Lid of a sealed electronics head on a solar pool cleaner. Zero is the top of the head, depths go down, x and y start at its axis.

- Base: rim of radius 113 at depth 5, bore 111, with a 1.5 wide key at x 111. Eight seats at radius 104.5, from 22.5° in steps of 45°, at depth 10.5, each sunk 1 mm into its post, 6.4 across, and with 7.5 mm of a 2.9 mm thread-forming screw.
- Seal: a 3 mm cord lies round a wall of radius 91, centred at depth 18.3. A second wall, of radius 94.8, stands outside it; the base's floor is at 21.
- Solar panel 147 by 155 by 1.8 on 1 mm tape, flush or lower; leads at x 54 and 58.
- Wire seal at x 56: rubber plug 9 across and 3.5 thick, pressed by a plate on five 2.2 mm screws at radius 11, at depth 10.2.
- Indicator rod, 3 mm, at x −84.
- Battery 37.2 by 69, centred on the axis with its length along y; top at depth 7.4, held down by a 3 mm foam pad.

The lid flexes under water pressure and must stay tight. Lifting load 18 N. Full sun; 30,000 a year.

A large flat lid bends, so its seal must not depend on it lying flat. A skirt hangs from the lid into the space between the base's two walls and squeezes the cord sideways from 3 to 2.34 mm, or 22%. If the lid rises a little, the squeeze stays. The outer wall backs the skirt.

ASA stands the sun. The walls are 2 mm, but the skirt and the walls of the screw bosses are about as thick where they meet the disc, against the 1.2 mm or so that leaves no mark. The disc will sink a little over them, and polish would show it, so the mould needs a fine texture on the disc's visible face. The panel's pocket measures 148 by 156 mm and is 3.2 mm deep, so the panel ends 0.4 mm below the rim. Its corners drain through 2 mm holes, which lie outside the seal. Ribs 3 mm deep stiffen the pocket's floor.

Eight bosses, braced to the skirt by gussets, take the screws. A tapered lip centres the lid in the base's bore, and its notch fits the key.

Round the panel leads, the lid has a 10 mm seat for the plug, with a raised bead that bites into the rubber, and five screw bosses.

The part in CadQuery (millimetres):

```python
"""Head top. Heights count up from the cleaner's base: the top of the head, the brief's zero, is at z 145."""

import math
import cadquery as cq

HEIGHT = 145
DRAFT = 1
RIB_DRAFT = 0.6
RIB_ROOT = 0.5
PILOT_D = 2.3
BOSS_D = 6.2
NEST = 1
SMALL_PILOT = 1.75
SMALL_BOSS = 4.8
RIB = 1.2
LAP_H = 2.5
LAP_TAPER = 0.7
HEAD_WALL = 2
DISC_R = 113
FLAT_R = 108.5
SPLIT_Z = 140
UNDER_Z = 122
TOP_SKIN = [(DISC_R, SPLIT_Z), (DISC_R, SPLIT_Z + 1.2), (FLAT_R, HEIGHT), (0, HEIGHT)]
FLOOR_Z = UNDER_Z + HEAD_WALL
FIELD_X = 148
FIELD_Y = 156
FIELD_CORNER = 3
FIELD_DEPTH = 3.2
WEEP_D = 2
CEILING_Z = HEIGHT - FIELD_DEPTH - HEAD_WALL
LAMP = (-84, 0)
LAMP_D = 3
GASKET_CORD = 3
SQUEEZE = 0.22
GASKET_IN = 91
GASKET_STEP = FLOOR_Z + 1.2
GROOVE_TOP = 130.5
SKIRT_T = 1.5
SKIRT_Z = FLOOR_Z + 0.6
GASKET_OUT, GASKET_Z = GASKET_IN + GASKET_CORD * (1 - SQUEEZE), GASKET_STEP + GASKET_CORD / 2
HEAD_SCREW_R = 104.5
HEAD_SCREWS = 8
HEAD_BOSS = 134.5
KEY_W = 1.5
GLAND = (56, 0)
GLAND_D = 10
BEAD_R = 3.5
BEAD = 0.5
GLAND_SCREW_R = 11
GLAND_SCREWS = 5
GLAND_BOSS = CEILING_Z - 5
LEAD_PITCH = 4


def lean(height, angle=DRAFT):
    return abs(height) * math.tan(math.radians(angle))


def turned(*points):
    """A half section through (radius, height) points, turned about z."""
    return cq.Workplane("XZ").polyline(points).close().revolve(360, (0, 0, 0), (0, 1, 0))


def post(d, foot, tip, draft=DRAFT):
    """A round boss or core pin between two heights: d across at its tip, wider at its foot."""
    return turned((0, foot), (d / 2 + lean(tip - foot, draft), foot), (d / 2, tip), (0, tip))


def pilot(mouth, end, d=PILOT_D):
    """The core pin of a thread-forming screw's hole, with a lead-in at its mouth."""
    way, taper = math.copysign(1, end - mouth), lean(end - mouth, RIB_DRAFT) / 2
    return turned((0, mouth), (d / 2 + 0.4, mouth), (d / 2 + taper, mouth + 0.5 * way), (d / 2 - taper, end), (0, end))


def rib(length, width, foot, tip, draft=RIB_DRAFT):
    """A rib along x between two heights, with these sizes at its tip."""
    grow = 2 * lean(tip - foot, draft)
    return (
        cq.Workplane("XY", origin=(0, 0, foot))
        .rect(length + grow, width + grow)
        .extrude(tip - foot, taper=draft)
    )


def rounded(length, width, corner):
    return cq.Sketch().rect(length, width).vertices().fillet(corner)


def each(places, tool):
    """Copies of a tool at all places of an array."""
    return places.eachpoint(lambda place: tool.val().moved(place))


roof = HEIGHT - HEAD_WALL
lip_r = DISC_R - HEAD_WALL - 0.2

# Disc with its chamfer, and a lip that centres it in the base
part = turned(
    *TOP_SKIN,
    (0, roof),
    (lip_r - 3, roof),
    (lip_r - 1.4, SPLIT_Z + 1),
    (lip_r - 1.3, SPLIT_Z - LAP_H),
    (lip_r - LAP_TAPER, SPLIT_Z - LAP_H),
    (lip_r, SPLIT_Z),
)
part = part.edges().filter(lambda e: e.geomType() == "CIRCLE" and e.radius() < FLAT_R + 0.1).fillet(1)
part = part.cut(rib(4, KEY_W + 0.3, SPLIT_Z - LAP_H, SPLIT_Z, 10).translate((lip_r - 1, 0, 0)))

# Pocket of the solar laminate
part = part.union(
    cq.Workplane("XY", origin=(0, 0, CEILING_Z))
    .placeSketch(rounded(FIELD_X + 2 * HEAD_WALL, FIELD_Y + 2 * HEAD_WALL, FIELD_CORNER + HEAD_WALL))
    .extrude(roof + 0.5 - CEILING_Z, taper=-DRAFT)
)

# Skirt that squeezes the O-ring sideways, ribs that keep the ring down, screw bosses with gussets, and ribs
root, outer = lean(roof - SKIRT_Z, 0.7), GASKET_OUT + SKIRT_T
part = part.union(
    turned(
        (GASKET_OUT - root, roof + 0.5),
        (GASKET_OUT, SKIRT_Z + 1.2),
        (GASKET_OUT + 0.7, SKIRT_Z),
        (outer, SKIRT_Z),
        (outer + root, roof + 0.5),
    )
)
part = (
    part.edges()
    .filter(
        lambda e: e.geomType() == "CIRCLE"
        and GASKET_IN < e.radius() < outer + 1
        and e.Center().z > GROOVE_TOP
    )
    .fillet(RIB_ROOT)
)
ring_places = cq.Workplane("XY").polarArray(GASKET_OUT - 0.5, 0, 360, 2 * HEAD_SCREWS)
part = part.union(each(ring_places, rib(2, 1, roof + 0.5, GASKET_Z + 0.55 * GASKET_CORD)))
gusset_places = cq.Workplane("XY").polarArray((outer + HEAD_SCREW_R) / 2, 22.5, 360, HEAD_SCREWS)
part = part.union(each(gusset_places, rib(HEAD_SCREW_R - outer + 1, RIB, roof + 0.5, HEAD_BOSS + NEST + 0.5)))
screw_places = cq.Workplane("XY").polarArray(HEAD_SCREW_R, 22.5, 360, HEAD_SCREWS)
part = part.union(each(screw_places, post(BOSS_D, roof + 0.5, HEAD_BOSS)))
part = part.cut(each(screw_places, pilot(HEAD_BOSS, roof)))
part = part.union(each(cq.Workplane("XY").rarray(50, 1, 2, 1), rib(RIB, FIELD_Y - 10, CEILING_Z, CEILING_Z - 3)))
part = part.union(each(cq.Workplane("XY").rarray(1, 100, 1, 2), rib(FIELD_X - 10, RIB, CEILING_Z, CEILING_Z - 3)))
part = part.cut(
    cq.Workplane("XY", origin=(0, 0, HEIGHT))
    .placeSketch(rounded(FIELD_X, FIELD_Y, FIELD_CORNER))
    .extrude(-FIELD_DEPTH, taper=DRAFT)
)

# The pocket drains at its corners, outside the seal
weep_places = cq.Workplane("XY").rarray(FIELD_X - 2 * FIELD_CORNER, FIELD_Y - 2 * FIELD_CORNER, 2, 2)
part = part.cut(each(weep_places, post(WEEP_D, CEILING_Z, HEIGHT, 0)))
part = part.cut(post(LAMP_D + 0.1, roof, HEIGHT, 0).translate((*LAMP, 0)))

# Seat, sealing bead and bosses of the wire seal
gland = (*GLAND, 0)
part = part.union(post(GLAND_D + 2.8, CEILING_Z, GLAND_BOSS + 0.4).translate(gland))
part = part.cut(post(GLAND_D, GLAND_BOSS, CEILING_Z).translate(gland))
bead = cq.Solid.makeTorus(BEAD_R, BEAD, cq.Vector(*GLAND, CEILING_Z), cq.Vector(0, 0, 1))
part = part.union(cq.Workplane(obj=bead))
gland_places = cq.Workplane("XY").polarArray(GLAND_SCREW_R, 0, 360, GLAND_SCREWS)
part = part.union(each(gland_places, post(SMALL_BOSS, CEILING_Z, GLAND_BOSS)).translate(gland))
part = part.cut(each(gland_places, pilot(GLAND_BOSS, CEILING_Z + 0.4, SMALL_PILOT)).translate(gland))
lead_places = cq.Workplane("XY").rarray(LEAD_PITCH, 1, 2, 1)
part = part.cut(each(lead_places, post(1.8, CEILING_Z, HEIGHT, 0)).translate(gland))

result = part
```
